This part bridges the open base of a microscope's frame and carries the optics block, on which the objectives slide to focus. Sizes in mm from the centre of its upper face, x sideways.
- Frame: two rows of lugs on the upper face, with M4 threads at (±42.5, ±21) and 4 mm dowels at (±42.5, 0). The pocket is 95 x 58, with 4.5 corner radii.
- Optics block: 30 x 56, on the same face and centred, with M4 threads at (±9, ±22) and 4 mm dowels at (0, ±22).
- A bottom plate lies 17 below the upper face.
- Block and bar enter the frame together, from below.
- Four mirror screws, all within 8 of the centre, are adjusted from below with a key.
- One focus mark is 0.002 mm; a 10 N push downward should shift the block by far less. Forcing the focus loads it with 157 N.
- 1,000 a year.

Stiffness decides this part, since the block's position is read in steps of 0.002 mm. I mill a 94 x 56 mm bar, 16 mm thick, from 6061 plate.

Between screws 85 mm apart, with 38 mm of width left beside the centre hole, 10 N bends it by 10 x 85³/(48 x 69,000 x 12,970) = 0.00014 mm. At 8 mm thick it would be 0.0011 mm, half a mark. Strength is no concern: 157 N gives about 2 MPa.

Frame and block both seat on the upper face. That face and all four dowel holes are cut in one set-up, so the block stands true to the frame. The holes are 3.98 mm, to grip the dowels.

All eight M4 screws go in from below, as the assembly does. Their heads are sunk 4 mm, since the bottom plate is only 1 mm away. An 18 mm hole in the middle lets the key reach the mirror screws. The corners have 5 mm radii, to clear those of the pocket.

The part in CadQuery (millimetres):

```python
"""Optics bar. Its upper face is at z = 23, since z counts from the table under the microscope."""

import cadquery as cq

CLEAR = {2: 2.4, 2.5: 2.9, 3: 3.4, 4: 4.5}
CAP_HEAD = {2: 3.8, 3: 5.5, 4: 7}
DOWEL = 0.02  # a pin's hole is reamed so much under if it is pressed, and over if it slips in


def spots(xs, ys):
    """Places on a grid."""
    return [(x, y) for x in xs for y in ys]


OPTICS_Y = 28
OPTICS_Z = 23
KEY_ROOM = 18
BAR_X, BAR_T = 47, 16
BAR_SCREWS, BAR_PINS = spots((-42.5, 42.5), (-21, 21)), spots((-42.5, 42.5), [0])
OPTICS_SCREWS, OPTICS_PINS = spots((-9, 9), (-22, 22)), spots([0], (-22, 22))


bar = (
    cq.Workplane("XY", origin=(0, 0, OPTICS_Z - BAR_T))
    .rect(2 * BAR_X, 2 * OPTICS_Y)
    .extrude(BAR_T)
    .edges("|Z")
    .fillet(5)
    .faces(">Z")
    .workplane(origin=(0, 0, 0))
    .hole(KEY_ROOM)
    .faces("<Z")
    .workplane(origin=(0, 0, 0))
    .pushPoints(BAR_SCREWS + OPTICS_SCREWS)
    .cboreHole(CLEAR[4], CAP_HEAD[4] + 0.5, 4)
    .faces(">Z")
    .workplane(origin=(0, 0, 0))
    .pushPoints(BAR_PINS + OPTICS_PINS)
    .hole(4 - DOWEL, 6)
)

result = bar
```
